- Fixed cap under the roof of a recess in a wafer coater. The user screws a waste bottle up into it, and the drain runs through it.
- Heights are measured down from the roof's underside, on the drain's axis; mm. The roof is polypropylene.
- Bottle: 500 ml, GL45 neck to DIN 168, pitch 4. When screwed home, its rim is 10 down. The neck is straight for 22 below the rim.
- Drain pipe: polypropylene, 20 outside; it comes through the roof and ends 24 down, inside the neck.
- Sealing ring: foam, 46 outside, 34 bore, 2 thick, pressed to 1.4 by the rim. It must not fall out when the bottle is off.
- Loads: full bottle, 0.6 kg or 6 N; tightening by hand, 1 N m.
- Waste resist, acetone, PGMEA and isopropanol, mostly as vapour.
- 150 a year; a mould can't be paid for.

What hangs here is light; the cap mainly has to seal and to stay put. I turn it from PP bar, because PP stands the waste and welds to both the roof and the drain pipe. Turning also cuts the GL45 thread without a mould.

- **Height 26:** from the roof down to 16 below the bottle's rim, still on the straight part of the neck.
- **Ceiling:** 17.4 above the mouth. The rim stops 16 up, which leaves the 1.4 that the foam ring is pressed to.
- **Relief:** 46 across and 6 high above the thread. The foam ring fits into it, and the thread's crests, at 42.7, keep it from dropping out.
- **Thread:** 11.4 long, nearly three turns.
- **Pipe bore:** 20.1 over a length of 8.6, which holds the pipe straight while it is welded.
- **Outside 56:** 5 of wall remains round the relief. The seam to the roof takes the tightening torque with 1,000 / 28 = 36 N, spread over 176 mm.

The model, in OpenSCAD:

```openscad
// Bottle cap. z runs up from its mouth, which lies 26 below the roof's underside.
// RECESS_Z (that underside), BOTTLE_Z and CAP_Z are heights above the table.

$fn = 96;

RECESS_Z = 227;
PIPE_D = 20;
PIPE_SEAT = PIPE_D + 0.1;
BOTTLE_Z = 50;
BOTTLE_H = 167;
GL45_L = 16;
GL45_ROOT_D = 45.2;
CAP_Z = BOTTLE_Z + BOTTLE_H - GL45_L;
CAP_D = 56;
CAP_RELIEF_D = 46;
CAP_RELIEF_W = 6;
LINER_SQUEEZED = 1.4;
CAP_DEPTH = GL45_L + LINER_SQUEEZED;

top = RECESS_Z - CAP_Z;
out = CAP_D / 2;
neck = GL45_ROOT_D / 2;

// The outline of a turned piece, as [radius, z].
module half_section() {
    polygon([
        [neck + 1, 0],
        [out - 1, 0],
        [out, 1],
        [out, top],
        [PIPE_SEAT / 2, top],
        [PIPE_SEAT / 2, CAP_DEPTH],
        [CAP_RELIEF_D / 2, CAP_DEPTH],
        [CAP_RELIEF_D / 2, CAP_DEPTH - CAP_RELIEF_W],
        [neck, CAP_DEPTH - CAP_RELIEF_W],
        [neck, 1]
    ]);
}

rotate_extrude() half_section();
```
